Please design the ring that keeps a ball bearing apart from a magnetised pole ring in a rotary seal, 300 a year.

The datum is the pole ring's flat end face. Pole ring and bearing outer ring are both 37 mm outside, with 0.3 mm chamfers on their outer edges, and sit in the same 37 mm housing bore, where all of them turn together. Your part passes the clamping force from one to the other. Pressure alone brings 160 N, and the end nut's tightening comes on top. On the bearing it may press only outside 34 mm; the shield and the standing inner ring lie within. The field must not find a path through the part into the bearing. There is up to 3 mm of length for it. Both end faces have to be parallel, because they set how square the bearing sits. The surroundings are air at 0 to 80 °C.

A ring of magnetic steel would lead the field straight into the bearing, so the spacer is aluminium, 6061-T6. It is turned from tube, parted and faced parallel.

It is 2 mm long. The outside is 36.9 mm, so it drops into the 37 mm bore with 0.05 mm all round; it needs no closer fit, since it centres nothing. The inside is 34.2 mm, which allows for that play. A 34 mm bore clears the inner ring, but pushed to one side, the ring would press up to 0.05 mm inside the bearing's 34 mm limit, toward the shield. At 34.2 mm it stays 0.05 mm outside the limit even then.

The face left between the two diameters is 151 mm². The neighbours' chamfers end the contact at 36.4 mm, which leaves 122 mm² of it. The 160 N of pressure load puts 1.3 MPa on that, so the aluminium has plenty in hand for the nut's tightening. The ring's own edges are plain, so nothing more is taken off that face.

The model, in build123d:

```python
"""Spacer."""

from build123d import *

PLAY = 0.1  # free sliding fit
BEARING_D = 37
SHOULDER_D = 34
SPACER_L = 2


def rims(piece, *places):
    """The round edges at these (diameter, height) places."""
    circles = piece.edges().filter_by(GeomType.CIRCLE)
    return [e for e in circles for d, z in places if abs(2 * e.radius - d) + (e.arc_center - (0, 0, z)).length < 0.001]


d = BEARING_D - PLAY
hole = SHOULDER_D + 2 * PLAY  # clears the bearing's limit even when pushed to one side
length = SPACER_L
edge = 0.0

with BuildPart() as piece:
    with BuildSketch():
        Circle(d / 2)
        Circle(hole / 2, mode=Mode.SUBTRACT)
    extrude(amount=length)
    if edge:
        chamfer(rims(piece, (d, 0), (d, length)), edge)

result = piece.part
```
